Close off the underside of a pair of gears that turn a load table, so that grease stays in and dropped screws and cable ties stay out. It rises and falls with the gears and carries no load. 2,000 a year.

Datum: the table's axis, at the level of four support pads with M4 threads at x ±190, y ±170 mm.
- Large gear: 474 mm over its teeth, which start 9 mm up.
- Pinion at y -279: 96 mm over its teeth, which start 7 mm up; its 30 mm hub reaches below the pads.
- The large gear's seat, up to 414 mm across, comes up through the middle.
- A plastic hood stands on top. Its wall's foot covers a band from 4.5 to 7.6 mm outside the teeth, with a lug at each pad.
- Bolts with 16 mm washers at x ±64, y -261 and -297.
- Fixed parts that it passes as it rises by 60 mm: four 52 mm washers at x ±168, y ±216, and the edge of a round opening in the cover, 675 mm across about the axis.

Nothing presses on this piece, and everything it must clear can be cleared in one plane. A flat laser-cut sheet is enough, with no bends and no tool. I use 2 mm aluminium 5052: about 0.3 kg, and 5 mm still remain below the pinion's teeth.

The outline follows both gears at 7.6 mm from their teeth, so it ends flush with the hood's foot and supports it all round. Where the two circles meet, the corners are rounded. By the pinion the edge stays about 3 mm from the bolts' washers. On its way up it also passes the four fixed washers and the edge of the cover's opening with about 3 mm to spare.

The middle opening is 418 mm, 2 mm clear of the gear's seat all round. A 34 mm hole passes the pinion's hub, also with 2 mm to spare.

Four ears of 9 mm radius reach the pads. Their holes are 6 mm for M4 screws, because the pads lie up to 510 mm apart: each hole may be 1 mm out of place. The plastic hood on the same screws needs that room in its own holes, as it grows more than the metal.

The part in build123d (millimetres):

```python
"""Guard floor."""

import math
from build123d import *

MODULE = 3
RING_TEETH = 156
PINION_TEETH = 30
PINION_Y = -MODULE * (RING_TEETH + PINION_TEETH) / 2
WIDE_HOLE = 6                                                              # for M4 screws that lie far apart
GUARD_FLOOR_T = 2
GUARD_T = 2.6
GUARD_GAP, GUARD_AT, GUARD_EAR, GUARD_BORES = 4.5, (190, 170), 9, (209, 233, 17)      # round the teeth; the floor's, the hood's and the pinion's hole


def four(x, y, about=(0, 0)):
    return [(about[0] + a * x, about[1] + b * y) for a, b in ((1, 1), (-1, 1), (-1, -1), (1, -1))]


GUARD_SCREWS = four(*GUARD_AT)


def guard_outline(grow=0):
    """Round both gears, grown from the inside of the hood's foot."""
    with BuildSketch() as outline:
        for y, teeth in ((0, RING_TEETH), (PINION_Y, PINION_TEETH)):
            with Locations((0, y)):
                Circle(MODULE * (teeth + 2) / 2 + GUARD_GAP + grow)
        fillet([v for v in outline.vertices() if 1 < abs(v.X) < 45 and v.Y < 0], 16 - grow)
    return outline.sketch


def guard_rim():
    """The hood's foot with its four ears, which the floor shares."""
    with BuildSketch() as rim:
        add(guard_outline(GUARD_T + 0.5))
        for x, y in GUARD_SCREWS:
            with Locations((0.96 * x, 0.96 * y)):
                SlotCenterToCenter(0.08 * math.hypot(x, y), 2 * GUARD_EAR, rotation=math.degrees(math.atan2(y, x)))
        fillet([v for v in rim.vertices() if GUARD_EAR + 1 < math.dist((abs(v.X), abs(v.Y)), GUARD_AT) < 2 * GUARD_EAR], 5)
    return rim.sketch


def guard_floor_outline():
    with BuildSketch() as outline:
        add(guard_rim())
        Circle(GUARD_BORES[0], mode=Mode.SUBTRACT)
        with Locations((0, PINION_Y)):
            Circle(GUARD_BORES[2], mode=Mode.SUBTRACT)
        with Locations(*GUARD_SCREWS):
            Circle(WIDE_HOLE / 2, mode=Mode.SUBTRACT)
    return outline.sketch


face = guard_floor_outline()
plane = Plane.XY
length = GUARD_FLOOR_T
taper = 0

with BuildPart() as body:
    extrude(plane * face, amount=length, dir=plane.z_dir, taper=taper)

result = body.part
```
